On each side of a spraying drone a short rail joins the two landing legs and carries a spray boom at its middle. Datum: the rail's middle, X along the rail, Z up the legs, Y square to both.

The leg axes are at X = ±67. A plastic joint on each leg grips an 18 mm round rail and stops its end 11 mm from the leg's axis. Each joint has two facing knobs, 5 mm across and 2.5 mm high, at X = ±43 along Y. The boom's joint grips the middle with two more at X = 0, on a line turned +14° about X from Z.

The boom's weight twists the rail with 2.6 N·m in a 3 g landing, and the rail must not slip round, or the nozzles lose their aim. It gets wet with spray. 800 a year.

The joints want an 18 mm round bar that can't turn, so tube with keyed holes does it: 18 x 1 mm 6061-T6, sawn to 112 mm, which just fits between the two stops.

Three 5.2 mm holes go through both walls, 13, 56 and 99 mm from one end. The outer two lie along Y and the middle one 14° from Z. The knobs therefore set the boom's angle without any measuring.

At the middle, 2.6 N·m on two knobs 17 mm apart gives 153 N each. On a 5 mm knob and a 1 mm wall that is 31 MPa, far below what the alloy bears. The ends share the twist and see half of that.

The rail has a right way round: fitted end for end, its middle hole leans 28° off. Drilling in a jig keeps the three holes true to each other.

CAD program (CadQuery, mm):

```python
"""Rail. X = 0 is one end here, so the brief's datum, the rail's middle, lies at X = 56; Y and Z are as in the brief."""

import cadquery as cq

GEAR_D, GEAR_WALL = 18, 1
LEG_X, LEG_SPLAY = 67, 20
TEE_STOP = 11
KNOB_HOLE = 5.2
KNOB_AT = 24
RAIL_L = 2 * (LEG_X - TEE_STOP)
BOOM_RISE = 6

RAIL_HOLES = [(KNOB_AT - TEE_STOP, KNOB_HOLE, 90), (RAIL_L / 2, KNOB_HOLE, LEG_SPLAY - BOOM_RISE), (RAIL_L - KNOB_AT + TEE_STOP, KNOB_HOLE, 90)]

piece = cq.Workplane("YZ").circle(GEAR_D / 2).circle(GEAR_D / 2 - GEAR_WALL).extrude(RAIL_L)
for x, size, turn in RAIL_HOLES:
    hole = (
        cq.Workplane("XY")
        .circle(size / 2)
        .extrude(GEAR_D, both=True)
        .rotate((0, 0, 0), (1, 0, 0), turn)
        .translate((x, 0, 0))
    )
    piece = piece.cut(hole)

result = piece
```
